- Lower half of the case round a mower's lithium-ion battery, 0.35 kg of cells and electronics. Its plastic must not feed a fire.
- Datum: the front face and centre line of the cell block, which is 140.4 mm wide, 67.4 mm long and 21.6 mm high.
- Behind it stands a protection board, 70 mm wide, 21.7 mm high and 1.2 mm thick. Its front face is at 69.1 mm, and its parts reach back to 78.7 mm.
- The bay is 145.4 mm wide, from −2.5 to 81.9 mm, and 27 mm high. A flat cover needs up to 2 mm of that.
- Two fingers must be able to draw the pack out downward.
- Shaken and knocked in use, at up to 60 °C.
- Yearly: 20,000.

Little room is left round the cells, so the walls are thin: 1.6 mm, in flame-retardant PC-ABS, which is tough and moulds well at that thickness. Inside, the cell block has 0.2 mm to spare on each side. Outside, the rim measures 144.5 × 83.6 mm and leaves about 0.4 mm to the bay.

Only the protection board needs the rear strip, so the tray narrows there. The two free corners, 17 × 12 mm, let a finger in on each side.

A 1.45 mm wall separates cells and board. The board slides down between this wall and two short ribs behind it, while two more ribs hold its ends. All four ribs rise 8.8 mm. The wall stops 2.5 mm under the rim, and the leads pass round its ends.

The mould parts on the rim, and all walls have 0.6° of draft. The cover is to be welded on by ultrasound. It is flat, and two flat faces don't melt together evenly, so a pointed ridge runs all along the middle of the rim, 0.5 mm high and 0.6 mm wide at the foot. It melts into the joint and spreads there to a film about 0.1 mm thick.

CAD program (build123d, mm):

```python
"""Pack tray, open side up; y points to the rear. The cell block's front face is at y = -23.7, its centre line at x = 0 and its underside at z = 45.6."""

import math
from build123d import *

DRAFT = 0.7  # default of rib(); all walls and ribs of this tray are drawn with LEAST_DRAFT
WALL_DRAFT, LEAST_DRAFT = 1.5, 0.6
SIDES = (-1, 1)
BAY_Z = 69
SPACER_D = 21.6
PACK_WALL, PACK_ROOM = 1.6, [(70.4, -23.9), (70.4, 43.9), (53, 43.9), (53, 56)]  # right half; the rear corners leave room for two fingers
PACK_FLOOR_Z, PACK_TOP_Z = BAY_Z - PACK_WALL - SPACER_D - 0.2, BAY_Z - PACK_WALL
PACK_Z = PACK_FLOOR_Z + SPACER_D / 2
MODULE_HALF, MODULE_Y = 35, (45.4, 46.6)  # the protection module's board
RIDGE_W, RIDGE_H, RIDGE_DRAFT = 0.6, 0.5, 30  # the rim's welding ridge: width at the foot, height, and slope of its sides


def polygon(points):
    return Face(Wire.make_polygon(points))


def mirrored(half):
    """The whole outline of a right half, anticlockwise from its first point."""
    return [*half, *((-p[0], *p[1:]) for p in reversed(half) if p[0])]


def grown(outline, by):
    """An anticlockwise outline moved outward."""
    points, out = [Vector(*p[:2]) for p in outline], []
    for a, b, c in zip(points[-1:] + points, points, points[1:] + points[:1]):
        m, n = ((q - p).normalized().cross(Vector(0, 0, 1)) for p, q in ((a, b), (b, c)))
        out.append(tuple(b + (m + n) * (by / (1 + m.dot(n))))[:2])
    return out


def level(outline, z):
    return [(p[0], p[1], z) for p in outline]


def facet(a, b, c, d):
    """The face between four corners: flat where they lie in a plane, else ruled."""
    if abs((b - a).cross(c - a).normalized().dot(d - a)) < 1e-7:
        return polygon([a, b, c, d])
    return Face.make_surface_from_curves(Edge.make_line(a, b), Edge.make_line(d, c))


def closed(faces):
    return Solid(Shell(faces)).fix()


def faceted(rings):
    """A solid through closed rings of corners. A ring that isn't level is closed across, from its right half to its left."""
    rings = [[Vector(p) for p in ring] for ring in rings]
    n = len(rings[0])
    faces = [facet(a[k - 1], a[k], b[k], b[k - 1]) for a, b in zip(rings, rings[1:]) for k in range(n)]
    for ring in (rings[0], rings[-1]):
        flat = max(p.Z for p in ring) - min(p.Z for p in ring) < 1e-7
        faces += [polygon(ring)] if flat else [facet(ring[k], ring[k + 1], ring[-k - 2], ring[-k - 1]) for k in range(n // 2 - 1)]
    return closed(faces)


def drafted(outline, z0, z1, draft=WALL_DRAFT, r=0):
    """A drafted prism: the outline at z0, narrowing toward z1, its corners rounded by r."""
    shrink = abs(z1 - z0) * math.tan(math.radians(draft))
    ends = [(outline, z0, r), (grown(outline, -shrink), z1, max(r - shrink, 0.3))]
    if not r:
        return faceted([level(o, z) for o, z, _ in ends])
    wires = [Wire.make_polygon(level(o, z)) for o, z, _ in ends]
    return Solid.make_loft([w.fillet_2d(e[2], w.vertices()) for w, e in zip(wires, ends)], ruled=True)


def rib(a, b, t, z0, z1, draft=DRAFT):
    """A drafted rib from a to b, t thick at z0."""
    a, b = Vector(*a[:2]), Vector(*b[:2])
    side = (b - a).normalized().cross(Vector(0, 0, t / 2))
    return drafted([tuple(p) for p in (a + side, b + side, b - side, a - side)], z0, z1, draft)


def pack_outline(grow):
    """The room in the pack, at the height of its cover."""
    return grown(mirrored(PACK_ROOM), grow + (PACK_TOP_Z - PACK_FLOOR_Z) * math.tan(math.radians(LEAST_DRAFT)))


wall_y, rear = (PACK_ROOM[1][1] + MODULE_Y[0]) / 2, PACK_ROOM[-1][1] + 0.8
with BuildPart() as tray:
    add(drafted(pack_outline(PACK_WALL), PACK_TOP_Z, PACK_FLOOR_Z - PACK_WALL, LEAST_DRAFT))
    add(drafted(pack_outline(0), PACK_TOP_Z, PACK_FLOOR_Z, LEAST_DRAFT), mode=Mode.SUBTRACT)
    # a pointed ridge along the middle of the rim, drawn as moulded; it melts as the cover is welded on
    outer, inner = (pack_outline((PACK_WALL + s * RIDGE_W) / 2) for s in (1, -1))
    add(drafted(outer, PACK_TOP_Z, PACK_TOP_Z + RIDGE_H, RIDGE_DRAFT).cut(drafted(inner, PACK_TOP_Z, PACK_TOP_Z + RIDGE_H, -RIDGE_DRAFT)))
    # a wall between the cells and the protection module, whose board slides down between it and four ribs
    add(rib((-MODULE_HALF - 4, wall_y), (MODULE_HALF + 4, wall_y), 1.45, PACK_FLOOR_Z - 0.5, PACK_TOP_Z - 2.5, LEAST_DRAFT))
    add([rib((s * x, y), (s * x, rear), 1.3, PACK_FLOOR_Z - 0.5, PACK_Z - 2, LEAST_DRAFT) for s in SIDES for x, y in ((MODULE_HALF + 0.8, wall_y), (MODULE_HALF - 3.5, MODULE_Y[1] + 0.1))])

result = tray.part
```
